- Frame of a bench fibre cleaver, 20,000 a year; used dry, among glass splinters.
- Datum, mm: x forward from the hinge, y from the blade's plane, z from the bench.
- Hinge: 4 mm shaft at z 27.5; arm 14.94 wide, centred; lid lugs outside y ±11.9; lid stops 47° open.
- Lower clamps: bases z 23, centres x 38.5, y ±7; M2 screws 17 apart.
- Ball rail 5 × 40: x 30, z 13, back y −14; M2 screws 15 apart.
- Carriage sweeps x 1–62, z 4–19.5; lever and blade rise through the deck; bumper at x 1.5; drive-spring plug M3, y −12, z 6.
- Latch and release pins, 2.5 and 2.4: x 23.4, y −6.5.
- Fibre holder: x 29.7–45.7, y −47.5 to −9.2, base z 22.
- Side cover from y 14; transport lock behind x −2; feet 1.5 high.
- 100 N down at the lid's nose, x 60.

The frame joins a hinge, a ball rail and clamp seats that must agree closely, inside a thin shell with many pockets. Die-cast aluminium A380 gives the shell at this volume; cutters then finish only the faces that matter.

- The carriage's room opens toward the side cover, so one slide forms it and the rail goes in the same way. A second slide forms the lock's recess.
- The clamp pocket is milled to z 23, and the rail gets a milled back and a shoulder along its lower edge.
- The hinge lugs are milled at y ±7.5. The 14.94 mm arm therefore floats 0.06 mm.
- Horns behind the lugs stop the open lid.
- The latch bore is 3.8 mm, so a 2.5 mm latch may arrive 0.65 mm off centre either way. Above it, a 2.5 mm reamed bore guides the release pin.
- A shelf with a 16.2 mm channel carries the holder.

Paint finishes the outside.

The model, in CadQuery:

```python
"""Body."""

from math import copysign, cos, degrees, radians, sin, tan
import cadquery as cq

DRAFT = 1
FLOOR, BELT, DECK, SLOPE = 1.5, 19, 24.5, 53  # underside, parting line, top, and the shoulder's lean
REAR, FRONT, LEFT, SEAM = -6, 70, -20, 14
SHELF_X, SHELF_END, SHELF_Z = (21.5, 54), -47.5, 17.5
SEAT_X, SEAT_Y, SEAT_Z, SEAT_R = (26.5, 49.3), 9.3, 23, 2  # pocket of the lower clamps
SLOT_END, SLOT_Y = 56, 3.7
STOCK = 0.3
HINGE_Z, SHAFT_D, LUG_R, OPEN = 27.5, 4, 5, 47
BODY_LUG_Y = (7.5, 11.85)
LUG_STOCK = 0.5
LUG_FOOT = 22.3
LID_REAR = -1
HORN_X = -7.4  # back of the buttresses that stop the open lid
FIBRE_X = 38.5
CLAMP_Y = 7
CLAMP_PITCH = 17
CLAMP_HOLES = [(FIBRE_X + i * CLAMP_PITCH / 2, j * CLAMP_Y) for j in (-1, 1) for i in (-1, 1)]
RAIL_X = 30
RAIL_Y = -14
RAIL_Z = 13
RAIL_PITCH = 15
BLOCK_H = 6
RAIL_W = 5
RAIL_EDGE = RAIL_Z - RAIL_W / 2
CARRIAGE_Y = (RAIL_Y + BLOCK_H, -3.3)
BRACKET_T = 2
SETTING_X = 58
HEIGHT_Y = CARRIAGE_Y[1] + BRACKET_T / 2
DRIVE_Y = -12
DRIVE_Z = 6
PIN_X = 23.4
PIN_Y = -6.5
PIN_SEAT = 22
LEVER_Y = (1.2, 4.7)
RING_R = 6
WIRE_D = 0.9
COIL_R = 3.4
COIL_Y = -5.35
LEGS = (8, 10)
HOLDER_X = (29.7, 45.7)
HOLDER_END = -9.2
HOLDER_Z = 22
HOLDER_SCREWS, HOLDER_SEAT = ((41.5, -41), (41.5, -23.5)), 19.5
FLAP_PIN = (31.3, 25.3)
FLAP_Y = -26.75
SIDE_SCREWS = ((-2, 18.5), (65.5, 6))
LOCK_X = -2
LOCK_Y = -16
LOCK_Z = 16.8
LOCK_FOOT = 11.7
UP, DOWN, IN, OUT, AHEAD, BACK = (0, 0, 1), (0, 0, -1), (0, -1, 0), (0, 1, 0), (1, 0, 0), (-1, 0, 0)
PITCHES = {2: 0.4, 2.5: 0.45, 3: 0.5}
AXES = {"X": ("YZ", AHEAD), "Y": ("XZ", OUT), "Z": ("XY", UP)}


def rect(u0, u1, v0, v1, r=0):
    return [(u0, v0, r), (u1, v0, r), (u1, v1, r), (u0, v1, r)]


def bends(corners):
    """Each corner's point, the directions into and out of it, and its radius."""
    points = [cq.Vector(c[0], c[1], 0) for c in corners]
    found = []
    for i, p in enumerate(points):
        a = (p - points[i - 1]).normalized()
        b = (points[(i + 1) % len(points)] - p).normalized()
        found.append((p, a, b, corners[i][2] if len(corners[i]) > 2 else 0))
    return found


def inset(corners, d):
    """The corners of the outline moved inward by d; the roundings keep their centres."""
    area = sum(p[0] * q[1] - q[0] * p[1] for p, q in zip(corners, corners[1:] + corners[:1]))
    side = copysign(1, area)
    moved = []
    for p, a, b, r in bends(corners):
        k = side * d / (1 + a.dot(b))
        convex = side * a.cross(b).z > 0
        moved.append((p.x - k * (a.y + b.y), p.y + k * (a.x + b.x), (r - d if convex else r + d) if r else 0))
    return moved


def outline(axis, at, corners):
    """A wire across an axis, from corners (u, v) or (u, v, radius): x, y across Z; x, z across Y; y, z across X."""
    plane, along = AXES[axis]
    path = []
    for p, a, b, r in bends(corners):
        if r:
            half = a.getAngle(b) / 2
            t = r * tan(half)
            middle = p + (b - a).normalized() * (r / cos(half) - r)
            path.append([(q.x, q.y) for q in (p - a * t, middle, p + b * t)])
        else:
            path.append([(p.x, p.y)])
    sketch = cq.Workplane(plane, origin=tuple(at * c for c in along)).moveTo(*path[0][-1])
    for first, *arc in path[1:] + path[:1]:
        sketch = sketch.lineTo(*first)
        if arc:
            sketch = sketch.threePointArc(*arc)
    return sketch.close().val()


def prism(axis, start, end, corners, taper=0):
    """An outline extruded along an axis; with taper it narrows toward its end."""
    base = outline(axis, start, corners)
    if taper:
        top = outline(axis, end, inset(corners, abs(end - start) * tan(radians(taper))))
        solid = cq.Solid.makeLoft([base, top], True)
    else:
        solid = cq.Solid.extrudeLinear(base, [], cq.Vector(*AXES[axis][1]) * (end - start))
    return cq.Workplane(obj=solid)


def is_crease(shape, edge):
    middle = edge.positionAt(0.5)
    a, *_, b = [f.normalAt(middle) for f in shape.Faces() if any(edge.isSame(e) for e in f.Edges())]
    return degrees(a.getAngle(b)) > 20


def rod(at, along, d, length):
    return cq.Solid.makeCylinder(d / 2, length, cq.Vector(*at), cq.Vector(*along))


def on_hinge(r, y0, y1):
    return rod((0, y0, HINGE_Z), OUT, 2 * r, y1 - y0)


def swung(x, z, angle=OPEN):
    """Where a point of the shut lid stands when the lid is raised."""
    a, z = radians(angle), z - HINGE_Z
    return x * cos(a) - z * sin(a), HINGE_Z + x * sin(a) + z * cos(a)


def tapped(at, along, size, depth):
    """The core hole and the thread."""
    pitch = PITCHES[size]
    return [rod(at, along, size - pitch, depth + 1.5 * pitch), rod(at, along, size, depth)]


RAIL_HOLES_X = [RAIL_X + i * RAIL_PITCH for i in (-1, 0, 1)]
LUG_CUTS = (LUG_FOOT, 5.5), (DECK, 7.5)  # floor and front end
DECK_HOLES = [hole for x, y in CLAMP_HOLES for hole in tapped((x, y, SEAT_Z), DOWN, 2, 3.6)]
PIN_BORE = rod((PIN_X, PIN_Y, DECK), DOWN, 2.5, 5)
LATCH_BORE = rod((PIN_X, PIN_Y, FLOOR), UP, 3.8, PIN_SEAT - FLOOR)  # the latch finds it within 0.65 either way
BODY_HOLES = [
    rod((0, -BODY_LUG_Y[1], HINGE_Z), OUT, SHAFT_D + 0.02, 2 * BODY_LUG_Y[1] + 1),
    *tapped((HORN_X, sum(BODY_LUG_Y) / 2, HINGE_Z), AHEAD, 2.5, 6.4),  # locks the shaft
    *tapped((FRONT, DRIVE_Y, DRIVE_Z), BACK, 3, 9),
    *tapped((LOCK_X, LOCK_Y, LOCK_Z), AHEAD, 2, 3.8),
    rod((SETTING_X, HEIGHT_Y, FLOOR), UP, 3.3, 3),  # key to the blade's height screw
    *[hole for x in RAIL_HOLES_X for hole in tapped((x, RAIL_Y, RAIL_Z), IN, 2, 3.8)],
    *[hole for x, z in SIDE_SCREWS for hole in tapped((x, SEAM, z), IN, 2, 3.8)],
    *[rod((x, y, HOLDER_SEAT), UP, 2.1, 4) for x, y in HOLDER_SCREWS],
]


def body_room():
    """The carriage's room, open toward the side cover."""
    room = prism("Y", SEAM, -14.5, [(-4.3, 3.3, 1.5), (62.3, 3.3, 1.5), (62.3, 9, 0.5), (67.3, 9, 1.5), (67.3, 20.7, 3),
                                    (1.2, 20.7, 1.2), (1.2, 15.8, 0.3), (-4.3, 15.8, 1.5)], DRAFT)
    room = room.edges("<Y").fillet(0.6)
    room = room.union(prism("Y", -13, -17.5, rect(5, 60, 4, 19.3, 1), 3))
    room = room.edges("<Y").fillet(0.6)
    return (
        room
        .cut(prism("Y", -18, -11, rect(-8, 2, 0, 22), DRAFT))  # wall behind the lock
        .cut(prism("Y", -18, RAIL_Y + STOCK, rect(RAIL_X - 21, RAIL_X + 21, RAIL_Z - 3, RAIL_Z + 3, 1), 3))
        .cut(prism("Y", -18, RAIL_Y + 1.1, rect(RAIL_X - 21.5, RAIL_X + 21.5, RAIL_EDGE - 1.9, RAIL_EDGE + 0.55, 0.5), 3))
    )


def lock_recess():
    recess = prism("X", -20, LOCK_X, rect(-25, -BODY_LUG_Y[1], LOCK_FOOT - 0.3, 30), DRAFT)
    return recess.union(prism("Z", 12, 26, [(LOCK_X, -18.5), (1, -21), (LOCK_X, -21)]))


def body_casting():
    x0, x1 = SHELF_X
    back = [(64.3, LEFT, 3), (FRONT, -14.3, 3), (FRONT, SEAM), (REAR, SEAM), (REAR, -16.5, 2), (-2.5, LEFT, 2)]
    plan = [(x0, LEFT, 4), (x0, SHELF_END, 5), (x1, SHELF_END, 6), (x1, LEFT, 4), *back]
    body = prism("Z", BELT, DECK + 1, plan, DRAFT)
    body = body.intersect(prism("Y", -50, 20, [(-10, 0), (FRONT + 0.05, 0), (FRONT + 0.05, DECK, 4.5), (-10, DECK)]))
    for corner in (rect(x1 + 1, 90, -70, LEFT - 1.2, 4.5), rect(-30, x0 - 1.8, -70, LEFT - 1.2, 3.5)):
        body = body.cut(prism("Z", BELT, DECK + 1, corner, -SLOPE))  # runs from the side into the shelf
    shape = body.val()
    edges = [e for e in shape.Edges()
             if e.positionAt(0.5).z > BELT + 0.3 and e.positionAt(0.5).y < -12 and is_crease(shape, e)]
    body = body.newObject(edges).fillet(1.2)
    body = (
        body
        .union(prism("Z", BELT, SHELF_Z + 0.5, plan, DRAFT))
        .union(prism("Z", BELT, SHELF_Z, rect(27.3, 48.5, SHELF_END, LEFT + 1), DRAFT))
        .union(prism("Z", BELT, FLOOR, back, DRAFT))
    )
    # thumb recess over the nose
    thumb = prism("Z", BELT, 0, rect(60, 80, -9, 9, 4), -DRAFT)
    thumb = thumb.union(prism("Z", BELT, DECK + 1, rect(60, 80, -9, 9, 4), -DRAFT))
    thumb = thumb.cut(prism("Y", -12, 12, [(50, -1), (68.9, -1), (69.25, BELT), (69.15, DECK - 0.8, 4.5), (50, DECK - 0.8)]))
    body = body.cut(thumb).cut(on_hinge(LUG_R + 0.4, LEFT - 1, SEAM + 1))
    # hinge lugs; their horns stop the open lid
    horn = [(HORN_X, BELT), (-3, BELT), (0, HINGE_Z), swung(LID_REAR + 0.02, 32), swung(LID_REAR + 0.07, 36), (HORN_X + 0.3, 32.1)]
    inner = BODY_LUG_Y[0] - LUG_STOCK
    for s in (-1, 1):
        lug = (
            prism("Y", -13, 13, [(-LUG_R, 21), (LUG_R + 0.2, 21), (LUG_R, HINGE_Z), (-LUG_R, HINGE_Z)])
            .union(on_hinge(LUG_R, -13, 13))
            .union(prism("Y", -13, 13, horn))
            .intersect(prism("Z", BELT, 33, rect(-8, 8, s * inner, s * BODY_LUG_Y[1]), DRAFT))
        )
        body = body.union(lug)
        body = body.union(prism("Y", s * inner, s * BODY_LUG_Y[1], [(HORN_X, BELT), (REAR + 0.5, BELT - 2.8), (REAR + 0.5, BELT)]))
    body = body.cut(body_room()).cut(lock_recess())
    # slots for the return lever and the blade, and a pocket for the lid spring's leg
    y0, y1 = LEVER_Y[0] - 0.3, LEVER_Y[1] + 0.3
    body = (
        body
        .cut(prism("Z", 15, DECK + 1, rect(-4, 11.5, y0, y1, 0.8), -2))
        .cut(on_hinge(RING_R + 0.4, y0, y1))
        .cut(prism("Z", 20, DECK + 1, [(14, -SLOT_Y, 2), (SLOT_END, -SLOT_Y, 2), (SLOT_END, SLOT_Y, 2), (49, SLOT_Y), (49, 4.8),
                                       (28, 4.8), (28, 5.5), (14, 5.5, 2)], -2))
        .cut(prism("Z", HINGE_Z - LEGS[0] - 0.5, DECK + 1, rect(-COIL_R - WIRE_D / 2 + 0.03, -1, COIL_Y - 1.6, COIL_Y + 1, 0.5), -2))
        .cut(prism("Z", SEAT_Z + STOCK, DECK + 1, rect(SEAT_X[0] + STOCK, SEAT_X[1] - STOCK, STOCK - SEAT_Y, SEAT_Y - STOCK, SEAT_R), -3))
        .cut(prism("Z", HOLDER_Z, DECK + 1, rect(HOLDER_X[0] - 0.1, HOLDER_X[1] + 0.1, SHELF_END - 1, HOLDER_END + 0.1), -DRAFT))
    )
    for x, y in HOLDER_SCREWS:
        body = body.cut(rod((x, y, HOLDER_SEAT), DOWN, 4, 3))
    return body.cut(rod((FLAP_PIN[0], FLAP_Y - 7, FLAP_PIN[1]), OUT, 5, 14))  # room for the flap's ears


body = (
    body_casting()
    .cut(prism("Z", SEAT_Z, DECK + 1, rect(*SEAT_X, -SEAT_Y, SEAT_Y, SEAT_R)))
    .cut(prism("Y", RAIL_Y, RAIL_Y + 2, rect(RAIL_X - 23, RAIL_X + 23, RAIL_EDGE, RAIL_Z + 4)))
)
for s in (-1, 1):  # thrust faces of the lugs
    for z, x in LUG_CUTS:
        body = body.cut(prism("Z", z, 34, rect(-10, x, s * (BODY_LUG_Y[0] - 3.15), s * BODY_LUG_Y[0], 1.5)))

for hole in [*DECK_HOLES, PIN_BORE, LATCH_BORE, *BODY_HOLES]:
    body = body.cut(hole)

result = body
```
